If a robot's base runs away, this pin is what stops it. It hangs from the turning part, 255 from the axis, and hits a block on the fixed foot.

Heights are from the floor. The turning part offers a blind 40 mm bore, open downward at 215 and ending at 296. The foot's top is at 112 and must be cleared. The block is struck at a height of about 130, through a polyurethane sleeve, 70 outside and 26 high, which takes slow knocks and has to be carried at 119 to 145.

The full-speed hit brings 1,220 J. Stop it within 30 mm of travel, and keep the force under 60 kN to spare the castings. The pin may be ruined in doing so, but it must not snap. One per robot, 400 a year.

A pin that only springs cannot take 1,220 J in 30 mm at this force, so it has to yield. The lever from bore to block is 215 − 130 = 85 mm. A 40 mm round in S355, turned from bar over 40 mm thick, which yields at 335 MPa, goes fully plastic at 335 × 40³ / 6 = 3.6 kN m, which is 42 kN at the block. 1,220 J then needs 29 mm.

That holds for the softest bar. Steel hardens as it bends, and S355 may have a tensile strength of 470 to 630 MPa, which by the same sum gives 59 to 79 kN. A plain 40 mm pin could therefore pass the 60 kN limit by 19 kN. Only a bar below 478 MPa would spare it that, and S355 begins at 470.

So the pin has a waist of 38 mm where it bends, and the bar is picked by its certificate. At least 380 MPa of yield gives 380 × 38³ / 6 = 3.48 kN m, which is 40.9 kN at the block and 29.8 mm of travel. At most 550 MPa of tensile strength gives 550 × 38³ / 6 = 5.03 kN m, which is 59 kN. Bore and sleeve stay at 40 mm.

The steel must stay soft. A heat-treated pin with 900 MPa of yield would push with 97 kN, and it would have less stretch before breaking. Normalised S355 bar is turned and left as it is.

The pin is 180 mm long, with 1 mm chamfers. 81 mm sits in the bore and 99 mm hangs free, ending 4 mm above the foot. A diameter of 40.04 makes it a press fit. The waist runs from a height of 156 up to the bore's mouth at 215, so the lever stays 85 mm. It ends in 8 mm tapers, the upper one inside the bore. With no step or groove in the bending length, no sharp corner starts a crack there. The sleeve pushes onto the full diameter below the waist.

A full round would trap the air above it in the blind bore, and the air can hold the pin off its seat. A flat along the pressed length, 0.5 mm deep and 9 mm wide, lets it out at the bore's mouth, so the bore needs no vent. The pin goes in with the flat toward the robot's axis, square to the blow.

The part in CadQuery (millimetres):

```python
"""Stop pin, upright as fitted: z = 0 is its lower end, 116 above the floor."""

import cadquery as cq

SHRINK = 0.04
STOP_PIN_SIZE = (40, 180)
# S355 bar, picked by its certificate: yield 380 MPa or more, tensile strength 550 MPa or less
WAIST, RUN_OUT = (38, 40, 99), 8  # diameter, and from z to z, up to the bore's mouth; the length of the taper at each end
AIR_FLAT = 19.5  # from the pin's axis, on the side toward the robot's axis: lets the air out of the blind bore

d, length = STOP_PIN_SIZE
waist, low, mouth = WAIST
r = (d + SHRINK) / 2

pin = (
    cq.Workplane("XZ")
    .polyline([
        (0, 0),
        (r, 0),
        (r, low - RUN_OUT),
        (waist / 2, low),
        (waist / 2, mouth),
        (r, mouth + RUN_OUT),
        (r, length),
        (0, length),
    ])
    .close()
    .revolve(360, (0, 0), (0, 1))
    .faces("<Z or >Z")
    .edges()
    .chamfer(1)
)
pin = pin.cut(
    cq.Workplane("XY", origin=(AIR_FLAT, 0, mouth)).box(d, d, length, centered=(False, True, False))
)

result = pin
```
